A rinsing bowl leans back by 10° but has to stand on level rubber mounts. Design the foot that joins its front plate to one mount.

Datum: the mount's stud axis, at the top of the rubber; y forward, z up, mm.
- Mount: rubber 25 across, with an M6 stud standing 13 up. A self-locking nut, 7 high, goes on from above.
- Front plate: 316L, 4.76 thick. Its rear face crosses z = 0 at y = 28.4 and leans back 10° as it rises. The plate's lower edge is about 2.6 up that slope. The foot is welded to the rear face.
- Load: 100 N downward per foot, with some vibration from a rotor.
- Splashes of deionized water; the bowl is electropolished with the foot on it.
- 300 pieces a year.

One folded strip does the job: a level toe on the rubber and an upright that follows the leaning plate, 80° between them. It is 316L, so it welds to the plate and goes through the same polishing bath. The blank is laser-cut with its 6.6 mm hole and bent once.

The strip is 34 mm wide and 4.76 mm thick. With 100 N at 28 mm from the plate, the bending stress is 2,800 / 128 = 22 MPa, low enough for a vibrating weld. The stud has 8.2 mm left above the sheet, enough for the 7 mm nut.

The inside bend radius is 6 mm. The bend starts 15.5 mm in front of the stud and the toe runs 14 mm behind it, so the 12.5 mm radius of rubber bears on flat metal all round. The upright is 35 mm long, of which about 22 mm lies flat against the plate for welding.

CAD program (build123d, mm):

```python
"""Bowl foot."""

from functools import cache
from math import cos, radians, sin
from build123d import *

SLAB = 19.05
PLATE = 4.76
CLEAR = {3: 3.4, 4: 4.5, 5: 5.5, 6: 6.6, 8: 9}
DECK_Z = 580
BASE_Z = DECK_Z + SLAB
TILT, AXIS_Z = 10, 691  # the rotor axis rises forward by TILT degrees, from the height AXIS_Z at the machine's y = 0
SIN = sin(radians(TILT))
COS = cos(radians(TILT))
CHAMBER = Plane((0, 0, AXIS_Z), (-1, 0, 0), (0, COS, SIN)).location
FACEPLATE = 422
PLATE_Z = BASE_Z + PLATE
MOUNT_H = 20
MOUNT_Z = PLATE_Z + MOUNT_H
FRONT_MOUNT = (125, 412)
BOWL_FOOT_W, BOWL_FOOT_TOE, BOWL_FOOT_H = 34, 14, 35
X, Y, Z = Vector(1, 0, 0), Vector(0, 1, 0), Vector(0, 0, 1)
ON_FLOOR = (Align.CENTER, Align.CENTER, Align.MIN)


def chamber(x, y, z):
    """A point of the chamber's frame, in the machine's."""
    return (CHAMBER * Pos(x, y, z)).position


def level(z, height):
    """The chamber's y at which its plane z meets a height of the machine."""
    return (height - AXIS_Z - z * SIN) / COS


def outline(points):
    """A polygon through (x, y), or (x, y, corner radius)."""
    with BuildSketch() as sketch:
        Polygon(*[p[:2] for p in points], align=None)
        for p in points:
            if len(p) > 2:
                fillet(sketch.vertices().sort_by_distance((p[0], p[1], 0))[0], p[2])
    return sketch.sketch


def folded(points, t, r):
    """The section of sheet t thick that lies left of a line, with inside bend radius r."""
    line = [Vector(p) for p in points]
    ways = [(b - a).normalized() for a, b in zip(line, line[1:])]
    near, far = [], []
    for p, a, b in zip(line, [ways[0], *ways], [*ways, ways[-1]]):
        q, turn = p + Z.cross(a + b) * (t / (1 + a.dot(b))), a.cross(b).Z
        radii = [(), ()] if abs(turn) < 1e-9 else [(r + t,), (r,)] if turn > 0 else [(r,), (r + t,)]
        near.append((p.X, p.Y, *radii[0]))
        far.append((q.X, q.Y, *radii[1]))
    return near + far[::-1]


def prism(points, start, end, axis="Z", mode=Mode.ADD):
    """An outline on the other two axes (X: y, z; Y: x, z; Z: x, y), extruded from start to end."""
    plane, way = {"X": (Plane.YZ, X), "Y": (Plane.XZ, Y), "Z": (Plane.XY, Z)}[axis]
    extrude(Pos(way * start) * (plane * outline(points)), end - start, dir=way, mode=mode)


def facing(at, way, across=None):
    return Plane(Vector(at), x_dir=across, z_dir=way).location


def boss(places, way, d, length, mode=Mode.ADD):
    with Locations(*[facing(p, way) for p in places]):
        Cylinder(d / 2, length, align=ON_FLOOR, mode=mode)


def drill(places, way, d, depth):
    boss(places, way, d, depth, Mode.SUBTRACT)


@cache
def make_bowl_foot():
    """Welded behind the faceplate; the origin lies on its rubber mount."""
    heel = chamber(0, level(FACEPLATE, MOUNT_Z), FACEPLATE).Y - FRONT_MOUNT[1]
    with BuildPart() as part:
        prism(folded([(-BOWL_FOOT_TOE, 0), (heel, 0), (heel - BOWL_FOOT_H * SIN, BOWL_FOOT_H * COS)], PLATE, 6), -BOWL_FOOT_W / 2, BOWL_FOOT_W / 2, "X")
        drill([(0, 0, 0)], Z, CLEAR[6], PLATE)
    return part.part


result = make_bowl_foot()
```
